When the link of a dropout fuse melts, a small sprung lever swings 90° and releases the fuse tube; this part is the axle on which that lever turns, fitted once for the life of the carrier, outdoors and without maintenance. Measured from the middle of the bronze trunnion that supports it, 5.0 mm bores run from 8.7 to 33.5 mm on both sides and end in flat collars of 14 mm diameter, which nothing may overhang because they pass the hinge when the carrier is hung in; between the bores sit the lever's two cheeks, 1.2 mm thick with 5.1 mm holes centred 7.6 mm out, and a loose spring sleeve of 5.2 mm bore. The axle goes in from one side after these are in place and must not work out again, under an estimated 200 N at most from the lever, and the yearly need is 30,000.

Strength is not the difficulty here. Each cheek bears 1.1 mm from its bore, so bending is 100 N x 1.1 mm / 11.6 mm³ = 9.5 MPa and shear 200 N / (2 x 18.9 mm²) = 5.3 MPa. What matters is keeping it in place when it can only be fitted last.

It is therefore a long rivet. One end has a formed head, 8.5 mm across and 1.5 mm high. The other is hollow, with a 3.2 mm bore, and stands 2.8 mm out of the collar when fitted. Its 0.85 mm wall is then rolled outward to 7 mm. A solid tip would need far more force, and that would fall on the bronze. The head overlaps the 5 mm bore by 1.75 mm all round and the rolled end by 1 mm, and both stay well inside the 14 mm collar. The bore goes only 2 mm into the shank, far from the loaded cheeks.

The shank is 4.9 mm, which slips through the 5.0 mm bores, and a 0.5 mm chamfer leads it in. Cold heading makes it from wire with little waste. Stainless 304 has no coating for the rolling to crack, but the steel itself limits the rolled end: even annealed it breaks at a stretch of about 50%. Rolled to 8.5 mm like the head, the rim would stretch by 73% and be likely to split; at 7 mm it stretches by 43%. That leaves little to spare, so the axle is annealed after heading.

The model, in FreeCAD:

```python
"""Flipper shaft: the lever's axle, drawn as fitted, or as made if rolled is False.

z runs along the axle toward the formed head; z = 0 is the collar's face at the
rolled end, 33.5 mm from the middle of the trunnion.
"""

import FreeCAD as App
import Part
from FreeCAD import Vector

HEAD_FILLET = 0.7
TRUNNION_Y = 33.5
SHAFT_D = 4.9
SHAFT_HEAD_D = 8.5
SHAFT_HEAD_H = 1.5
SHAFT_ROLL_D = 7  # stretches the rim by 43%; annealed 304 breaks at about 50%
SHAFT_BORE = 3.2
SHAFT_BORE_DEPTH = 2
SHAFT_CURL = 1
SHAFT_LEAD = 0.5
rolled = True


def edges_at(shape, z):
    return [e for e in shape.Edges if abs(e.CenterOfMass.z - z) < 1e-4]


end_d = SHAFT_ROLL_D if rolled else SHAFT_D
end_h = SHAFT_CURL * (SHAFT_ROLL_D**2 - SHAFT_BORE**2) / (end_d**2 - SHAFT_BORE**2)
top = 2 * TRUNNION_Y + SHAFT_HEAD_H

shaft = Part.makeCylinder(SHAFT_D / 2, 2 * TRUNNION_Y)
head = Part.makeCylinder(SHAFT_HEAD_D / 2, SHAFT_HEAD_H, Vector(0, 0, 2 * TRUNNION_Y))
end = Part.makeCylinder(end_d / 2, end_h, Vector(0, 0, -end_h))
shaft = shaft.multiFuse([head, end]).removeSplitter().Solids[0]

rims = edges_at(shaft, top)
if rolled:
    rims += edges_at(shaft, -end_h)
shaft = shaft.makeFillet(HEAD_FILLET, rims)
if not rolled:
    shaft = shaft.makeChamfer(SHAFT_LEAD, edges_at(shaft, -end_h))

bore = Part.makeCylinder(SHAFT_BORE / 2, SHAFT_BORE_DEPTH + end_h, Vector(0, 0, -end_h))
result = shaft.cut(bore)
Part.show(result)
```
